Inside a small crane's hook block, two upright spacers hold the side plates parallel. This note covers the spacer.

The datum is the centre of the block.
- The side plates' inner faces are 17 mm apart, and the plates are 2.5 mm thick. Each has an opening of 2.7 x 8.2 mm for each spacer, upright, centred 5.5 mm from the block's middle and at its mid-height. A 3.1 mm round widens the opening's centre.
- A pulley, 13.5 mm across, turns on an axis 13 mm above the centre. It must not rub.
- The hook's eye reaches up to 10.2 mm below the centre when it hangs straight.

The hook's pull runs through the side plates, so the spacer only keeps them apart and square while the block is handled. It must come apart again with a screwdriver. Dry classroom use, 6,000 a year.

Squareness asks for a tall shoulder, and the pulley limits how tall. I make the spacer 14 mm high. Its upper inner corner is then 4.25 mm across and 6 mm down from the pulley's axis, or 7.35 mm away. The pulley's radius is 6.75 mm, so 0.6 mm remains. Below, the hook's eye hangs 3.2 mm clear.

The piece is laser-cut from 2.5 mm MDF, with 17 mm between its shoulders. Each end has a tenon 8 mm wide and 2.1 mm long, which stops short of the side plate's outer face. A screw can therefore pull the plate hard against the shoulder.

A 2.2 mm slot runs in from each end for a 2.9 x 8 mm tapping screw. Each slot goes 5.9 mm past the shoulder, which leaves 5.2 mm of solid wood between them. Chamfers of 0.5 mm lead the tenons into the plates.

The model, in CadQuery:

```python
"""Block spacer, drawn flat: x runs from side plate to side plate, y is up and z points away from the block's middle.

The origin is the middle of the spacer's inner face, 4.25 mm from the block's centre.
"""

import cadquery as cq

T = 2.5
LEAD_IN = 0.5
TENON_W, TENON_L = 8, T - 0.4
SCREW_SLOT_W, SCREW_SLOT_L = 2.2, 8
BLOCK_GAP = 17
SPACER_H = 14


def tenon(width, length, lead_in=LEAD_IN):
    """Points along +x from a shoulder on the y axis."""
    return (
        cq.Workplane("XY")
        .box(length, width, T, centered=(False, True, False))
        .edges("|Z and >X")
        .chamfer(lead_in)
    )


def screw_slot():
    """Runs back from the end of a tenon that points along +x."""
    return (
        cq.Workplane("XY")
        .box(SCREW_SLOT_L, SCREW_SLOT_W, T, centered=(False, True, False))
        .translate((TENON_L - SCREW_SLOT_L, 0, 0))
    )


def cross_piece(span, width):
    """A strip between two plates, with a screwed tenon at each end."""
    piece = cq.Workplane("XY").box(span, width, T, centered=(True, True, False))
    end = tenon(TENON_W, TENON_L).translate((span / 2, 0, 0))
    slot = screw_slot().translate((span / 2, 0, 0))
    for angle in (0, 180):
        piece = piece.union(end.rotate((0, 0, 0), (0, 0, 1), angle))
        piece = piece.cut(slot.rotate((0, 0, 0), (0, 0, 1), angle))
    return piece


result = cross_piece(BLOCK_GAP, SPACER_H)
```
